- One sheet of the iron core in a small drone motor with nine coils and twelve magnet poles.
- It slides over a tube of 5.2 mm diameter that has a flat 2.35 mm from the axis. The flat must index the teeth and take up to 17 mN m for the stack.
- The magnets' inner faces turn at 6.7 mm radius.
- Stack height: 3.2 mm at most.
- Each tooth carries 6.5 microweber and ten turns of 0.315 mm wire over 0.1 mm of insulation.
- At 53,000 rpm the field alternates at 5.3 kHz, so iron loss matters.
- 72,000 sheets a year.

At 72,000 a year a progressive die pays: it pierces the bore with its flat and the nine slots, then blanks the outline.

Loss at 5.3 kHz asks for thin sheet. I use M270-35A, a common grade 0.35 mm thick. Nine sheets make 3.15 mm. Thinner steel would run cooler, and this limits how long the motor can give full torque.

The outside is 13 mm, for a 0.2 mm air gap. Teeth are 1.4 mm wide: 6.5 µWb / (1.4 x 3.15 mm²) = 1.47 T, short of saturation. The yoke carries half of that flux through 0.78 mm, at 1.3 T.

Slot mouths of 1 mm let the insulated wire in. Slot corners have 0.2 mm fillets. The bore has 0.04 mm of play for adhesive.

CAD program (build123d, mm):

```python
"""Stator lamination."""

from build123d import *

TUBE_D = 5.2
TUBE_FLAT = 2.35  # from the axis: it lines up the sheets' teeth, and takes their torque
STATOR_D = 13
TEETH = 9
SHEET_T = 0.35
YOKE_D, TOOTH_W, SHOE_R, SLOT_MOUTH, SLOT_FILLET = 6.8, 1.4, 5.9, 1, 0.2
GLUE = 0.04  # play of a bonded seat, on the diameter


def stator_slot():
    """The slot at +x between two teeth, open through its mouth."""
    with BuildSketch() as slot:
        Circle(SHOE_R)
        Circle(YOKE_D / 2, mode=Mode.SUBTRACT)
        Polygon((0, 0), polar(STATOR_D, -180 / TEETH), polar(STATOR_D, 180 / TEETH), align=None, mode=Mode.INTERSECT)
        for side in (1, -1):
            Rectangle(2 * STATOR_D, TOOTH_W, rotation=side * 180 / TEETH, mode=Mode.SUBTRACT)
        fillet(slot.vertices(), SLOT_FILLET)
        with Locations((STATOR_D / 2, 0)):
            Rectangle(2, SLOT_MOUTH)
    return slot.sketch


def stator_plan():
    slot = stator_slot()
    with BuildSketch() as plan:
        Circle(STATOR_D / 2)
        with BuildSketch(mode=Mode.SUBTRACT):
            Circle((TUBE_D + GLUE) / 2)
            with Locations((-TUBE_FLAT - GLUE / 2, 0)):
                Rectangle(1, TUBE_D, align=(Align.MAX, Align.CENTER), mode=Mode.SUBTRACT)
        with PolarLocations(0, TEETH):
            add(slot, mode=Mode.SUBTRACT)
    return plan.sketch


plan = stator_plan()
with BuildPart() as sheet:
    extrude(plan, amount=SHEET_T)

result = sheet.part
```
